Wires pass through the hollow joints of a robot arm and twist by up to a full turn each way. On both sides of a joint they must be held, so that no twist or tug reaches the plugs. Design the small anchor for that.

It sits on a flat face with one M3 screw, whose head is 5.5 mm across. At six of an arm's eleven places, the edge of a round cable way is 11 mm from the screw's centre. The bundle, up to 7 mm thick, should be held just inside that edge, 10 mm above the face and parallel to the way's axis. Fitters use ordinary cable ties up to 3.5 mm wide. The wires have thin insulation and pull with a few newtons. We need 16,500 a year.

A few newtons need little metal, but the bundle has to be held upright beside its way. A strip of 1.5 mm 5052-H32, 8 mm wide, is cut by laser and bent once.

The foot has a 3.4 mm hole for the screw. The upright's outer face is 13 mm from that hole, so it overhangs the edge of the way by 2 mm, and the wires drop straight in without rubbing on the rim. The bend has an inner radius of 1.5 mm, equal to the sheet.

The upright is 15 mm high. From 8 to 12 mm it narrows to 5 mm, which takes the tie at the asked height and stops it from sliding either way. The 3 mm head above the neck is the full 8 mm wide. One screw lets the fitter turn the tab a little before tightening it.

The laser leaves the edges of neck and head sharp, perhaps with a burr, just where thin insulation is tied against them. So the blanks are tumbled before they are bent, until all edges are rounded by about 0.3 mm. The model asks for this in a note and doesn't show the rounding.

The model, in FreeCAD:

```python
"""Tie tab."""

import math

import FreeCAD as App
import Part
from FreeCAD import Vector

CLEARANCE = {2.5: 2.9, 3: 3.4, 4: 4.5, 5: 5.5, 6: 6.6, 8: 8.5, 10: 11}
SHEET = 1.5
TAB_WIDTH = 8
TAB_HEEL = 3.5
TAB_REACH = 13
TAB_HEIGHT = 15
TIE_NECK, TIE_ROOM, TIE_BELOW_TIP, BEND_LAND = 5, 4, 5, 7

UP = Vector(0, 0, 1)


def tongue_outline(width, height):
    """One side of a bracket's upright, from the bend to the tip, with the neck for a cable tie."""
    low, high = (height - TIE_BELOW_TIP + side * TIE_ROOM / 2 for side in (-1, 1))
    neck = [(TAB_WIDTH / 2, low), (TIE_NECK / 2, low), (TIE_NECK / 2, high), (TAB_WIDTH / 2, high)]
    return [(width / 2, BEND_LAND)] * (width > TAB_WIDTH) + [*neck, (TAB_WIDTH / 2, height)]


def bent_bracket(heel, reach, width, height, holes):
    """A foot on z = 0 and an upright whose outer face lies at x = -reach."""
    def at(x, z):
        return Vector(x, -width / 2, z)

    # Both bend radii share one centre
    bend_x, bend_z = 2 * SHEET - reach, 2 * SHEET
    inner = SHEET * math.sqrt(0.5)
    outer = 2 * SHEET * math.sqrt(0.5)
    side = Part.Wire([
        Part.makeLine(at(bend_x, 0), at(heel, 0)),
        Part.makeLine(at(heel, 0), at(heel, SHEET)),
        Part.makeLine(at(heel, SHEET), at(bend_x, SHEET)),
        Part.Arc(at(bend_x, SHEET), at(bend_x - inner, bend_z - inner), at(SHEET - reach, bend_z)).toShape(),
        Part.makeLine(at(SHEET - reach, bend_z), at(SHEET - reach, height)),
        Part.makeLine(at(SHEET - reach, height), at(-reach, height)),
        Part.makeLine(at(-reach, height), at(-reach, bend_z)),
        Part.Arc(at(-reach, bend_z), at(bend_x - outer, bend_z - outer), at(bend_x, 0)).toShape(),
    ])
    bracket = Part.Face(side).extrude(Vector(0, width, 0))

    half = [(width / 2, 0), *tongue_outline(width, height)]
    outline = [Vector(-reach, y, z) for y, z in half + [(-y, z) for y, z in half[::-1]]]
    tongue = Part.Face(Part.makePolygon(outline + outline[:1])).extrude(Vector(2 * reach, 0, 0))
    return bracket.common(tongue).cut(holes.extrude(UP * SHEET)).removeSplitter()


def tie_tab_sizes():
    hole = Part.Face(Part.Wire(Part.Circle(Vector(0, 0, 0), UP, CLEARANCE[3] / 2).toShape()))
    return TAB_HEEL, TAB_REACH, TAB_WIDTH, TAB_HEIGHT, hole


# Tumble the blanks before bending, until all edges are rounded by about 0.3 (not modelled): thin insulation is tied against them
result = bent_bracket(*tie_tab_sizes())
Part.show(result)
```
